Design the cross member that ties the frame together at each end of a low battery cart, under its deck plate. Measure from the middle of its top edge: y across the cart, z up.

- The deck plate is welded along the top edge.
- Two box beams, 60 wide and 100 deep, butt against the inner face at y = ±555, their tops level with the datum.
- Cables enter each beam's end at z = -39, through a grommet for a 25 mm hole.
- Brackets for the deck's overhang are welded to the outer face at y = ±200 and ±400.
- Lifting bosses stand in the deck just outboard, at y = ±300. In a two-point diagonal lift one of them takes 4.0 kN.
- The corner walls leave 1,210 mm of width; depth at most 120 mm.
- Two 80 deep stringers join the inner face at y = ±86.
- Need: 100 a year.

The lift decides the section. With 4.0 kN at y = 300 and the beams as supports 1,110 mm apart, the moment is 4.0 × 0.255 × 0.855 / 1.11 = 0.79 kN m. An upright plate 10 mm thick and 100 deep has 16.7 cm³, so it sees 47 MPa even without help from the deck. S235 is ample.

A flat laser-cut plate needs no folding and gives square faces for the beams and brackets. Its depth equals the beams', so it closes their ends. At 1,190 mm long it stands 10 mm past each beam's outer face, which leaves a land for the weld.

The two 25 mm cable holes lie at y = ±555, z = -39, and also vent the closed tubes. The lower corners are rounded to 5 mm.

The model, in OpenSCAD:

```openscad
// End member. The origin is the middle of the lower edge, on the inner face: x runs across the cart, y up and z outward, so the brief's datum lies at y = 100.

$fn = 96;

HEIGHT = 450;
SHEET_T = 5;
DECK_TOP = HEIGHT - SHEET_T;
DECK_T = 6;
MEMBER_T = 10;
BEAM_W = 60;
BEAM_H = 100;
BEAM_Y = 555;
WAY_D = 25;
WAY_Z = 400;
FRAME_TOP = DECK_TOP - DECK_T;
BEAM_OUT = BEAM_Y + BEAM_W / 2;
BEAM_Z = FRAME_TOP - BEAM_H;
CORNER_R = 5;
eps = 0.01;

// Plate outline with rounded lower corners
module outline() {
    half = BEAM_OUT + MEMBER_T;
    hull() {
        for (side = [-1, 1])
            translate([side * (half - CORNER_R), CORNER_R])
                circle(r = CORNER_R);
        translate([-half, CORNER_R])
            square([2 * half, BEAM_H - CORNER_R]);
    }
}

module member() {
    difference() {
        linear_extrude(height = MEMBER_T)
            outline();
        for (y = [-BEAM_Y, BEAM_Y])
            translate([y, WAY_Z - BEAM_Z, -eps])
                cylinder(d = WAY_D, h = MEMBER_T + 2 * eps);  // cable way, which also vents the beam
    }
}

member();
```
